An air grille in the 3 mm side wall of an engine hood has to come off from outside whenever the cooler behind it is blown clean, and this part holds it in its 530 × 296 mm opening. The grille is a 2 mm sheet of 526 × 292 mm with four M6 screws at the corners of a 506 × 272 mm rectangle, and its slots cover a field of 483 × 248 mm that must stay open to the air. Behind the wall an air duct 538 mm wide inside begins, with its floor 152 mm below the middle of the opening, and the part has to fit into it; ten are needed a year, for use in rain and dust.

The grille needs a ledge behind the wall and threads that stay in place when it is taken off. A flat frame gives both. It is laser-cut from 6 mm S235 and welded to the inside of the wall.

Outside it measures 536 × 302 mm. That overlaps the opening by 3 mm all round and still enters the 538 mm duct, with 1 mm to spare at each end and at the floor. A 3 mm fillet weld has no room there, so it must run on the front, between the edge of the opening and the frame. A grille of 526 × 292 mm leaves a gap of only 2 mm there, 1 mm too little for the weld, so the grille's designer is asked for a sheet of 522 × 288 mm. That widens the gap to 4 mm; its screws and slots stay where they are. Inside it is open over 490 × 256 mm, so it covers none of the slots.

What shows in the opening is a 20 mm ledge. The grille lies on it, 1 mm below the wall's outer face, where it is hard to catch. The four M6 threads are cut straight into the frame; 6 mm of plate gives a thread as long as its diameter, so there are no loose nuts to lose in the duct.

The model, in OpenSCAD:

```openscad
// Grille frame.

$fn = 96;

SKIRT_T = 6;
GRILLE_SIZE = [530, 296];
GRILLE_SCREWS = corners(506, 272);  // it comes off, to blow out the cooler

function corners(dx, dy) =
    [for (s = [[-1, -1], [1, -1], [1, 1], [-1, 1]]) [s[0] * dx / 2, s[1] * dy / 2]];

// A centred rectangle, grown by margin on every side, with corners of radius r.
module centred(size, margin = 0, r = 0) {
    grow = 2 * (margin - r);
    offset(r = r)
        square([size[0] + grow, size[1] + grow], center = true);
}

module holes(spots, d) {
    for (spot = spots)
        translate(spot)
            circle(d = d);
}

module grille_frame() {
    linear_extrude(SKIRT_T)
        difference() {
            centred(GRILLE_SIZE, 3, 4);
            centred(GRILLE_SIZE, -20, 15);
            holes(GRILLE_SCREWS, 6);
        }
}

grille_frame();
```
